A gas-loaded cylinder swings on the rear arm of a robot's column through up to 25°, at every lift. Please design the pin it hangs on.

The arm has a reamed 40 mm bore, 128 mm long; its far face is the datum. The cylinder's sealed roller bearing, 40 mm bore and 38 mm wide, sits right against the near face, from 128 to 166 mm, with nothing supporting the pin beyond it. A round plate, 84 mm across, closes that end. It has two 9 mm holes 26 mm apart and must clamp the bearing's inner ring against the arm. On the far side there is a flat spot 72 mm across.

At -30 °C the cylinder pulls with 33 kN in normal work, 43.5 kN after a fast stroke and 75 kN if its bursting disc opens. It must come out with hand tools at -30 °C. 200 a year.

The bearing overhangs, so bending at the arm's near face decides the pin. The force acts 19 mm beyond it: 75 kN x 19 mm = 1,430 N m on a 40 mm section gives 227 MPa, and the 43.5 kN of a fast stroke gives 132. Plain mild steel would be close to yielding in the worst case. 42CrMo4 bears it easily.

The shank is ground to 39.97 mm, so it slides through the reamed bore and the inner ring and can be drawn again. The cylinder pulls even at rest, so its pressure must be let off before the plate and the pin come out. A head 56 mm across and 10 mm thick stops it on the far side. A grinding wheel can't finish a sharp corner under the head, and what it leaves there would hold the head off the arm. So an undercut 2 mm wide and 0.3 mm deep is turned in the shank at the head before it is ground, and the wheel runs out in it.

The length under the head is 165.5 mm, half a millimetre short of the bearing's outer face. The plate therefore meets the inner ring before the pin, and its screws clamp ring, arm and head together. Two M8 threads, 18 mm deep, take those screws; they end well before the section that bends most. The pin is turned and blackened.

The model, in CadQuery:

```python
"""Pivot pin."""

import cadquery as cq

REAR_FAR = -135
BALANCER_Y = -280
EYE_BEARING = ("SL045008", 40, 68, 38)
PIN_HEAD = 10
PIVOT_SCREWS = [(0, -13), (0, 13)]
PIVOT_PIN_LONG = REAR_FAR + 2 - BALANCER_Y + EYE_BEARING[3] / 2 - 0.5
THREAD_D, THREAD_DEEP = 8, 18
CORE_D, CORE_DEEP = 6.8, 20.5  # the drill that goes ahead of the tap, and how deep it goes

PIN_R = EYE_BEARING[1] / 2 - 0.015
UNDERCUT = (2, 0.3, 0.2)  # wide, deep, corner radius; the grinding wheel runs out in it under the head
UNDERCUT_R = PIN_R - UNDERCUT[1]

# A turned piece: its profile of (radius, height) about z
pin = (
    cq.Workplane("XZ")
    .moveTo(0, -PIN_HEAD)
    .lineTo(27, -PIN_HEAD)
    .lineTo(28, 1 - PIN_HEAD)
    .lineTo(28, 0)
    .lineTo(UNDERCUT_R + UNDERCUT[2], 0)
    .tangentArcPoint((UNDERCUT_R, UNDERCUT[2]), relative=False)
    .lineTo(UNDERCUT_R, UNDERCUT[0])
    .lineTo(PIN_R, UNDERCUT[0])
    .lineTo(PIN_R, PIVOT_PIN_LONG - 1)
    .lineTo(PIN_R - 1, PIVOT_PIN_LONG)
    .lineTo(0, PIVOT_PIN_LONG)
    .close()
    .revolve(360, (0, 0), (0, 1))
)

# Tapped holes for the plate
result = (
    pin.faces(">Z")
    .workplane(origin=(0, 0, PIVOT_PIN_LONG))
    .pushPoints(PIVOT_SCREWS)
    .cboreHole(CORE_D, THREAD_D, THREAD_DEEP, CORE_DEEP)
)
```
